A video aerial stands at the tail of a small rental drone and is pulled out whenever the craft is packed. Design what holds it. Datum: the tail screw's axis on the top face of the frame plate.
- One M2 screw at the datum, driven from above; its head is 3.8 mm across.
- A 7 x 3 mm slot runs through the 2 mm plate, from 11 to 18 mm ahead of the screw. The aerial's cable, under 2.5 mm thick, goes down through it.
- Another screw head, 3.8 mm across, stands 21 mm ahead.
- The plate is 13 mm wide at 16 mm ahead of the screw and narrows to 5.6 mm at the tail.
- The aerial's stem is 3.5 mm across and should lean aft by 30 to 40 degrees.
- It must hold in flight, come out by hand and survive being bent over in a crash.
- Quantity: 1,000 a year.

Bending over without breaking points to a soft part, so this is moulded TPU. The same softness does the gripping: a 3.2 mm bore holds the 3.5 mm stem with no clamp. The mouth widens to 4.2 mm to lead the stem in, and a step down to 2.5 mm stops it while the cable goes on.

The tube leans 35 degrees aft and is 7.2 mm across, which leaves 2 mm of wall round the grip. Its top ends almost 2 mm short of the tail screw's head, so a key still reaches it from above once the aerial is out.

One screw alone would let the foot turn. A 2.5 mm peg drops 1.6 mm into the front end of the plate's slot, 16.5 mm from the screw, and leaves the rest of the slot to the cable. The 3 mm foot follows the plate's taper and stops 0.4 mm short of the next screw head.

The part in build123d (millimetres):

```python
"""Antenna socket. The origin lies on the plate's top face, 46 ahead of the tail screw's axis; y points forward, z up."""

from build123d import *

TAIL_Y = -46
M2_CLEAR = 2.2
TAIL_POST = (0, TAIL_Y)
AERIAL_SLOT, AERIAL_SLOT_Y = (7, 3), -31.5
SOCKET_T, SOCKET_HALF, SOCKET_FRONT, SOCKET_SHOULDER, SOCKET_TIP_R = 3, 5.9, -27.3, -30.5, 2.7
TUBE_D, TUBE_MOUTH_D, TUBE_BORE, TUBE_Y, TUBE_LEAN, TUBE_LENGTH, TUBE_TAPER, TUBE_BLEND = 7.2, 5.9, 4.2, -32.8, 35, 12.2, 2.6, 0.9
SOCKET_PEG, GRIP_BORE, CABLE_BORE = 1.6, 3.2, 2.5  # the bore narrows to grip an antenna's stem of 3.5
PLAY = 0.25
UP = (Align.CENTER, Align.CENTER, Align.MIN)
DOWN = (Align.CENTER, Align.CENTER, Align.MAX)


def turned(points):
    """A solid of revolution about z from its (radius, height) outline."""
    with BuildPart() as part:
        with BuildSketch(Plane.XZ) as outline:
            Polygon(*points, align=None)
        revolve(outline.sketch, axis=Axis.Z)
    return part.part


TUBE_PLACE = Location((0, TUBE_Y, 0), (TUBE_LEAN, 0, 0))


def socket_bore(beyond=0):
    """A wide mouth leads the antenna's stem into the grip; its cable goes on past a shoulder, into the plate's slot."""
    low, high = -SOCKET_T, TUBE_LENGTH + 1 + beyond
    return TUBE_PLACE * turned([(0, low), (CABLE_BORE / 2, low), (CABLE_BORE / 2 + 0.05, SOCKET_T), (GRIP_BORE / 2, SOCKET_T), (GRIP_BORE / 2 + 0.05, TUBE_LENGTH - TUBE_TAPER),
                                (TUBE_BORE / 2, TUBE_LENGTH), (TUBE_BORE / 2, high), (0, high)])


with BuildPart() as socket:
    with BuildSketch() as foot:
        half = [(SOCKET_TIP_R, TAIL_Y), (SOCKET_HALF, SOCKET_SHOULDER), (SOCKET_HALF, SOCKET_FRONT)]
        Polygon(*half, *[(-x, y) for x, y in half[::-1]], align=None)
        fillet(foot.vertices().group_by(Axis.Y)[-1], 1)
        with Locations((0, TAIL_Y)):
            Circle(SOCKET_TIP_R)
    extrude(amount=SOCKET_T)
    with Locations(TUBE_PLACE):
        add(turned([(0, -4), (TUBE_D / 2, -4), (TUBE_D / 2, TUBE_LENGTH - TUBE_TAPER), (TUBE_MOUTH_D / 2, TUBE_LENGTH), (0, TUBE_LENGTH)]))
    fillet(socket.faces().filter_by(Plane.XY).filter_by_position(Axis.Z, SOCKET_T - PLAY, SOCKET_T + PLAY)[0].inner_wires()[0].edges(), TUBE_BLEND)
    add(socket_bore(), mode=Mode.SUBTRACT)
    with Locations(TAIL_POST):
        Cylinder(M2_CLEAR / 2, SOCKET_T, align=UP, mode=Mode.SUBTRACT)
    split(bisect_by=Plane.XY)
    # A peg in the slot's front end keeps the socket from turning on its screw
    with Locations((0, AERIAL_SLOT_Y + (AERIAL_SLOT[0] - AERIAL_SLOT[1]) / 2, 0)):
        Cylinder(AERIAL_SLOT[1] / 2 - PLAY, SOCKET_PEG, align=DOWN)

result = socket.part
```
